Between a robot arm's tool flange and its gripper we need a connecting piece, 200 a year. Take z = 0 at the flange's face, pointing to the gripper.

The flange has a 36 mm pilot bore and six M4 threads, 9 mm deep, on a 49 mm circle, the first on x. A 16 mm slip ring ends flush in the middle of the bore. A 4 mm camera bracket with a 36.4 mm bore lies on the flange; clamp it too. From it a 4 mm pin stands out to z = 10 at x = 0, y = -24.5.

The gripper's foot is a flat face at z = 22, 44 mm along x by 28 mm along y, with four M3 threads 8 mm deep at x = ±9, y = ±7. The gripper must come off the arm without being opened.

Worst loads: 64 N sideways at the finger pads, 168 mm from the flange, and 20 N m about z.

Everything here is round except the holes, so I turn it from 6061-T6 bar and drill it on the mill.

A 35.96 mm spigot passes through the bracket and enters the flange by 3 mm; it centres the gripper. The body is 58 mm across. Of the flange's six threads I use the four at y = ±21.2: their 7.5 mm counterbores lie clear of the 28 mm foot, so a key reaches them with the gripper in place. The side load gives 64 × 168 = 10.8 N m. Along x, where the screws stand closest, that is 10,800 / (2 × 24.5) = 220 N a screw.

The pin enters a socket 7 mm deep. If it alone took the 20 N m, it would see 20 / 0.0245 = 816 N, or 34 MPa over its 6 mm.

A 30 mm bore leaves a 5 mm floor under the gripper. The four M3 screws go in from this side before the adapter is mounted, and their heads have room in the bore. The bore also clears the slip ring.

CAD program (build123d, mm):

```python
"""Gripper adapter."""

import math
from build123d import *

CLEAR = {2: 2.4, 2.5: 2.9, 3: 3.4, 4: 4.5, 5: 5.5, 6: 6.6, 8: 9}  # ISO 273
COUNTERBORE = {2: 4.4, 2.5: 5, 3: 6.2, 4: 7.5, 5: 9.5, 6: 11, 8: 14}
SLIP = 0.04  # play of a pilot, off the spigot
DOWEL_FIT = 0.02  # a dowel's holes are reamed so much under and over its size
TOOL_PCD, TOOL_PILOT = 49, 36
TOOL_PIN, TOOL_PIN_DEPTH = 4, 6  # clocks camera and gripper
BRACKET_T, ADAPTER_D, GRIPPER_Z = 4, 58, 22
GRIPPER_FOOT_SCREWS = ((-9, -7), (9, -7), (-9, 7), (9, 7))
UP = (0, 0, 1)
DOWN = (0, 0, -1)
CUT = Mode.SUBTRACT


def at(x, y, z, out=UP):
    """A place on a face, with z pointing out of it."""
    return Location(Plane((x, y, z), z_dir=out))


def polar(radius, angle):
    return radius * math.cos(math.radians(angle)), radius * math.sin(math.radians(angle))


def on_face(points, z, out=UP):
    return [at(x, y, z, out) for x, y in points]


def outline(points, plane=Plane.XY, cut=fillet):
    """A sketch through corners (u, v) or (u, v, radius)."""
    with BuildSketch(plane) as sketch:
        with BuildLine():
            Polyline(*[p[:2] for p in points], close=True)
        make_face()
        for u, v, size in (p for p in points if len(p) == 3):
            cut(sketch.vertices().sort_by_distance((u, v, 0))[0], size)
    return sketch.sketch


def half_section(profile):
    """The sketch of a turned piece, from corners (diameter, z) or (diameter, z, chamfer)."""
    return outline([(d / 2, *rest) for d, *rest in profile], Plane.XZ, chamfer)


def bore(places, profile):
    """Cuts a round hole of steps (diameter, depth) at each place."""
    with BuildPart(mode=Mode.PRIVATE) as tool:
        revolve(half_section(list(dict.fromkeys([(0, -profile[0][1]), *[(d, -z) for d, z in profile], (0, -profile[-1][1])]))), Axis.Z)
    add([place * tool.part.solid() for place in places], mode=CUT)


def drilled(places, d, depth):
    bore(places, [(d, 0), (d, depth)])


def dowel_sockets(places, d, depth):
    """Blind holes that dowels slide into."""
    bore(places, [(d + DOWEL_FIT, 0), (d + DOWEL_FIT, depth), (0, depth + 0.3 * d)])


def counterbored(places, m, seat, depth):
    bore(places, [(COUNTERBORE[m], 0), (COUNTERBORE[m], seat), (CLEAR[m], seat), (CLEAR[m], depth)])


def tool_holes(z):
    """The four of the flange's six holes that lie clear of the gripper."""
    return [at(*polar(TOOL_PCD / 2, angle), z) for angle in (60, 120, 240, 300)]


def tool_pin(z, out=UP):
    return [at(0, -TOOL_PCD / 2, z, out)]


pilot = TOOL_PILOT - SLIP
with BuildPart() as adapter:
    revolve(half_section([(30, -3), (pilot, -3, 0.5), (pilot, BRACKET_T), (ADAPTER_D, BRACKET_T), (ADAPTER_D, GRIPPER_Z, 0.3), (0, GRIPPER_Z), (0, GRIPPER_Z - 5), (30, GRIPPER_Z - 5)]), Axis.Z)
    counterbored(tool_holes(GRIPPER_Z), 4, 9, GRIPPER_Z - BRACKET_T)
    dowel_sockets(tool_pin(BRACKET_T, DOWN), TOOL_PIN, TOOL_PIN_DEPTH + 1)
    drilled(on_face(GRIPPER_FOOT_SCREWS, GRIPPER_Z), CLEAR[3], 5)

result = adapter.part
```
